- Chain drive between a track motor and a wheel axle, one to one; the same part sits on both shafts.
- Chain: ISO 606 08B, pitch 12.7 mm, rollers 8.5 mm, 7.75 mm between the inner plates. Sixteen teeth.
- Shaft: 20 mm, with a 6 mm key 18 mm long. From its shoulder it runs 21.5 mm to its end, where a washer and an M8 screw clamp the part.
- The chain's middle plane lies 18.5 mm from that shoulder.
- On the axle, the part also presses on a bearing's inner ring, 32 mm outside, flush with the shoulder. The fixed outer ring must not be touched.
- Torque: 44 N m continuous, 80 N m peak, both ways.
- Inside a closed hull, lightly oiled.
- Needed: 240 a year.

Peak chain pull is 80 N m on a pitch radius of 32.55 mm, so 2.46 kN. Steel C45 suits the teeth and the key. I turn the blank, mill the sixteen gaps and broach the keyway.

The toothed disc is 7 mm wide, to run between plates 7.75 mm apart, and lies at the free end, which puts its middle 18.5 mm from the shoulder. The gaps have a radius of 4.35 mm, 0.1 more than the roller, and open outward so that rollers leave freely.

The whole part is 22 mm long. The shaft ends 0.5 mm inside it, so the washer clamps the sprocket and not the shaft. The hub is 32 mm across, just the size of the bearing's inner ring. Over the keyway it still has 3.2 mm of wall. At peak, a round-ended key bears on 12 x 2.5 mm with 8 kN, or 267 MPa, which is high but only for starts and blows.

CAD program (CadQuery, mm):

```python
"""Sprocket. z = 0 is its free end, with the toothed disc; the shaft's shoulder lies at z = 22."""

import math
import cadquery as cq


def polar(radius, angle, centre=(0, 0)):
    return centre[0] + radius * math.cos(math.radians(angle)), centre[1] + radius * math.sin(math.radians(angle))


LEAD_IN = 0.5  # chamfer on the rims of disc and hub, and at both ends of the bore
KEYS = {6: (6, 3.5, 2.8)}  # DIN 6885 width: height, depth in shaft and hub
CHAIN_PITCH, CHAIN_ROLLER, SPROCKET_TEETH = 12.7, 8.5, 16  # ISO 606 08B
SPROCKET_R = CHAIN_PITCH / 2 / math.sin(math.pi / SPROCKET_TEETH)
SPROCKET_T = 7
SPROCKET_L = 22


def lozenge(a, ra, b, rb):
    """Two circles and their common tangents, with b on the +x side of a."""
    lean = math.degrees(math.acos((ra - rb) / math.dist(a, b)))
    return (
        cq.Workplane("XY")
        .moveTo(*polar(ra, lean, a))
        .threePointArc(polar(ra, 180, a), polar(ra, -lean, a))
        .lineTo(*polar(rb, -lean, b))
        .threePointArc(polar(rb, 0, b), polar(rb, lean, b))
        .close()
    )


def keyway(bore, width, length):
    return cq.Workplane("XY").box(bore / 2 + KEYS[width][2], width, length, centered=(False, True, False))


# disc, hub and bore
body = (
    cq.Workplane("XY")
    .circle(70 / 2)
    .extrude(SPROCKET_T)
    .edges("%CIRCLE")
    .chamfer(LEAD_IN)
    .faces(">Z")
    .workplane()
    .circle(32 / 2)
    .extrude(SPROCKET_L - SPROCKET_T)
    .faces(">Z")
    .workplane()
    .hole(20)
)
body = body.faces(">Z").edges().chamfer(LEAD_IN)
body = body.faces("<Z").edges(cq.selectors.RadiusNthSelector(0)).chamfer(LEAD_IN)

# tooth gaps
gap = lozenge((SPROCKET_R, 0), CHAIN_ROLLER / 2 + 0.1, (SPROCKET_R + 8, 0), 7).extrude(SPROCKET_T)
for k in range(SPROCKET_TEETH):
    body = body.cut(gap.rotate((0, 0, 0), (0, 0, 1), 360 * k / SPROCKET_TEETH))

result = body.cut(keyway(20, 6, SPROCKET_L))
```
